Job: the top end of a coil-over shock on a small robot truck. It hangs the shock's rod on a pin and takes the springs' thrust.

Datum is the pin, 4 mm, on which the shock swings. Between the tower's boss and the retaining clip there are 8.4 mm along the pin. The rod comes up square to the pin; it is 4 mm, threaded M4, its tip 20 mm below the pin, and a lock nut tightens upward against your lower face at 27 mm. A light helper spring, 18 mm inside and 20 outside, ends 24 mm below the pin and must stay centred. When it is shut, a divider round the rod bears on the same lower face and brings the main spring's load.

The tower's wall is 12 mm from the rod's axis. The worst landing puts 210 N through the shock. Eight a year; grit and some oil.

Everything but the eye is round about the rod's axis, so I turn it from 6061-T6 bar and mill the rest. That suits eight a year.

The lower end is a spigot 17.6 mm in diameter and 3 mm long. It centres the helper spring with 0.2 mm a side, and its end face takes divider and nut. Above it a 22 mm flange seats the spring and still clears the tower's wall by 1 mm. From there the body tapers to an 8 mm neck, where 210 N gives only 4 MPa.

The top is milled to 8 mm across flats, which leaves 0.4 mm in the gap on the pin, and cross-drilled 4.2 mm so that it swings freely. The M4 hole is 12 mm deep, past the rod's tip. Behind the flange I mill the taper away between four gussets 2 mm thick: they carry the flange's rim with less metal. Red anodising keeps grit from scoring it.

The part in FreeCAD (millimetres):

```python
"""Shock eye."""

import FreeCAD as App
import Part
from FreeCAD import Vector

PIN_RUNNING = 4.2
SHOCK_EYE_W = 8
SHOCK_SEAT_D = 22
SHOCK_EYE_SEAT = 24
ROD_D = 4
SIDES = (1, -1)
X, Z = Vector(1, 0, 0), Vector(0, 0, 1)

SHOCK_TANG_D = 11
EYE_THREAD_DEPTH, EYE_FLAT, EYE_RIB_T, EYE_RIB_FOOT, EYE_RIB_R = 12, 9, 2, 7, 3
SHOCK_EYE = [(0, -SHOCK_EYE_SEAT - 3), (8.3, -SHOCK_EYE_SEAT - 3), (8.8, -SHOCK_EYE_SEAT - 2.5), (8.8, -SHOCK_EYE_SEAT),
             (SHOCK_SEAT_D / 2, -SHOCK_EYE_SEAT), (SHOCK_SEAT_D / 2, 2 - SHOCK_EYE_SEAT), (4, -11.5), (4, -8), (SHOCK_TANG_D / 2, -6),
             (SHOCK_TANG_D / 2, 2), (3, 4.5), (0, 4.5)]

profile = Part.makePolygon([Vector(r, 0, z) for r, z in SHOCK_EYE + SHOCK_EYE[:1]])
eye = Part.Face(profile).revolve(Vector(0, 0, 0), Z, 360)

for s in SIDES:
    corner = Vector(min(s * SHOCK_EYE_W / 2, s * 9), -9, -EYE_FLAT)
    eye = eye.cut(Part.makeBox(9 - SHOCK_EYE_W / 2, 18, EYE_FLAT + 5, corner))
eye = eye.cut(Part.makeCylinder(PIN_RUNNING / 2, 10, Vector(-5, 0, 0), X))

half, far = EYE_RIB_T / 2, SHOCK_SEAT_D
bottom = SHOCK_EYE[5][1]
corners = [(half, far), (half, EYE_RIB_FOOT), (EYE_RIB_FOOT, half), (far, half), (half, far)]
between = Part.Face(Part.makePolygon([Vector(x, y, bottom) for x, y in corners])).extrude(Vector(0, 0, -bottom))
foot_edges = [e for e in between.Edges
              if e.BoundBox.ZLength > 1 and e.CenterOfMass.x + e.CenterOfMass.y < far]
between = between.makeFillet(EYE_RIB_R, foot_edges)
eye = eye.cut([between.rotated(Vector(0, 0, 0), Z, a) for a in range(0, 360, 90)])  # four gussets are left standing

eye = eye.cut(Part.makeCylinder(ROD_D / 2, EYE_THREAD_DEPTH, Vector(0, 0, SHOCK_EYE[0][1]), Z))

result = eye.removeSplitter()
Part.show(result)
```
